- Closes a hand opening in the left wall of a laboratory instrument. Behind it is a shipping screw, which users turn before and after transport.
- The wall is flat, upright, coated steel, 1.5 mm thick.
- Datum: the opening's centre. The opening is 109 mm wide and 96 mm high.
- The wall has four 3.4 mm holes for hanging the hatch: 62.5 mm to either side, 56 mm above and 59 mm below the centre.
- It comes off and goes back without tools, straight out from the wall.
- The only load is its own weight and the pull of a hand.
- It is wiped with 70% ethanol and must match the casing.
- Yearly need: 400.

A flat plate is enough here: 141 x 153 mm of 1.5 mm steel DC01, laser-cut and powder coated like the wall around it. It laps the opening by 16 mm at the sides and top and by 41 mm at the bottom.

Four 3 mm holes, drilled after cutting, take pressed-in studs. These enter the wall's 3.4 mm holes and carry the weight: 14.1 x 15.3 x 0.15 cm x 7.85 g/cm³ = 254 g, or 2.5 N. Magnets glued to the back therefore only have to keep the plate from coming outwards, and no screw or catch is needed.

The magnets are 2 mm thick and hold the plate that far off the wall. The gap lets fingernails get behind the edge to pull it off, so the plate needs no handle. The two corners at the front edge are rounded to 5 mm.

CAD program (FreeCAD, mm):

```python
"""Hatch, drawn in its place on the instrument: x runs to the right, y to the rear, z up.

The opening's centre, on the wall's outer face, is at (-217.5, 94.5, 274).
"""

import FreeCAD as App
import Part
from FreeCAD import Vector

X = Vector(1, 0, 0)
HALF = 217.5
SKIN = 1.5
HATCH_Y, HATCH_Z = (24, 165), (185, 338)
HATCH_STUDS = [(y, z) for y in (HATCH_Y[0] + 8, HATCH_Y[1] - 8) for z in (HATCH_Z[0] + 30, HATCH_Z[1] - 8)]
MAGNET = (5, 2)

HATCH_X = -HALF - MAGNET[1]


def rods(points, d, length, way):
    return [Part.makeCylinder(d / 2, length, p, way) for p in points]


hatch = Part.makeBox(
    SKIN,
    HATCH_Y[1] - HATCH_Y[0],
    HATCH_Z[1] - HATCH_Z[0],
    Vector(HATCH_X - SKIN, HATCH_Y[0], HATCH_Z[0]),
)
corners = [
    e for e in hatch.Edges
    if abs(e.Length - SKIN) < 1e-6 and abs(e.CenterOfMass.y - HATCH_Y[0]) < 1e-6
]
hatch = hatch.makeFillet(5, corners)
hatch = hatch.cut(rods([Vector(HATCH_X, y, z) for y, z in HATCH_STUDS], 3, SKIN, -X))

result = hatch
Part.show(result)
```
